A small 2.4 GHz radio board rides behind the 25 mm pole of a powered stilt and needs a housing that lets its signal out and survives knocks indoors, 5 a year. From the pole's axis, x aft, y right and z up from the housing's middle, the board is 22 wide, 25 high and 1.6 thick, stands across the rear with plugs 6.3 high facing the pole, and is held by two 2.2 mm tapping screws at y -8.2 and 8.2, z -2.6; its lead leaves the pole by a 10 mm hole at the rear at z -2. Two 2 mm cords come down along the pole, 33 degrees to each side of the rear, and a clamp in front, with its face at x -0.5, takes two 2.2 mm tapping screws at y -16 and 16, z 0.

PA12 lets the radio through and takes a knock, and sintered from powder it needs no tool for five pieces. The pole itself closes the front of the room, so there is no lid.

The room is 23 wide and 26 high, which leaves half a millimetre round the board. A rib on the rear wall carries the board's two screws. The plugs then end 6 mm from the pole, and the leads turn in that space. Walls behind, above and below are 2 mm.

The clamp screws pass down deep 4.8 mm holes from the rear and bear on lugs 5 mm thick, near the pole. Short screws are enough, and the heads lie out of the way. The housing's face stops at x 0.5, so a 1 mm gap stays open and the screws pull both halves on to the tube. Two notches in the roof, 2.4 wide, let the cords in beside the pole.

The part in CadQuery (millimetres):

```python
"""Radio pod right."""

import cadquery as cq

SIDES = (-1, 1)
POLE_D = 25
CORD_D = 2
POD_Z, POD_H = (802, 809), (30, 54)  # right unit, left unit
POD_REAR = 33
POD_W = 40
POD_REAR_R = 3
POD_WALL, POD_ROOM_W, POD_SPLIT, POD_SCREW_Y, POD_LUG, POD_PILOT = 2, 23, 1, 16, 5, 1.7
POD_CORD_ANGLE, POD_CORD_PLAY = 33, 0.2  # each cord lies on the pole, in a notch of the right pod's roof
RADIO_Z = POD_Z[0]
RADIO_SCREW_AT = (8.2, -2.6)
RADIO_RIB = (4.5, 6)

RADIO_X = POD_REAR - POD_WALL - RADIO_RIB[0]  # from the pole's axis to the board's back
RADIO_HOLES = [(s * RADIO_SCREW_AT[0], 0) for s in SIDES]
POD_SCREWS = [(s * POD_SCREW_Y, 0) for s in SIDES]
u = 0

height, rib_z = POD_H[u], RADIO_Z + RADIO_SCREW_AT[1] - POD_Z[u]

pod = (
    cq.Workplane("XY", origin=(POD_SPLIT / 2, 0, 0))
    .box(POD_REAR - POD_SPLIT / 2, POD_W, height, centered=(False, True, True))
    .edges("|Z and >X")
    .fillet(POD_REAR_R)
    .cut(cq.Workplane("XY").circle(POLE_D / 2).extrude(height, both=True))
)

room = cq.Workplane("XY").box(
    POD_REAR - POD_WALL, POD_ROOM_W, height - 2 * POD_WALL, centered=(False, True, True)
)
rib = cq.Workplane("XY", origin=(RADIO_X, 0, rib_z)).box(
    RADIO_RIB[0], POD_ROOM_W, RADIO_RIB[1], centered=(False, True, True)
)
pod = pod.cut(room).union(rib)

pilots = (
    cq.Workplane("YZ", origin=(RADIO_X, 0, rib_z))
    .pushPoints(RADIO_HOLES)
    .circle(POD_PILOT / 2)
    .extrude(RADIO_RIB[0] + 1)
)
lugs = cq.Workplane("YZ", origin=(POD_SPLIT / 2 + POD_LUG, 0, 0)).pushPoints(POD_SCREWS)
pod = (
    pod.cut(pilots)
    .cut(lugs.circle(2.6 / 2).extrude(-POD_LUG, combine=False))
    .cut(lugs.circle(4.8 / 2).extrude(POD_REAR, combine=False))
)

# thumb button, grip switch
cord_r = (POLE_D + CORD_D) / 2 + POD_CORD_PLAY
notch_w = CORD_D + 2 * POD_CORD_PLAY
for s in SIDES:
    notch = (
        cq.Workplane("XY", origin=(0, 0, height / 2))
        .slot2D(2 * cord_r + notch_w, notch_w, s * POD_CORD_ANGLE)
        .extrude(-POD_WALL)
    )
    pod = pod.cut(notch)

result = pod
```
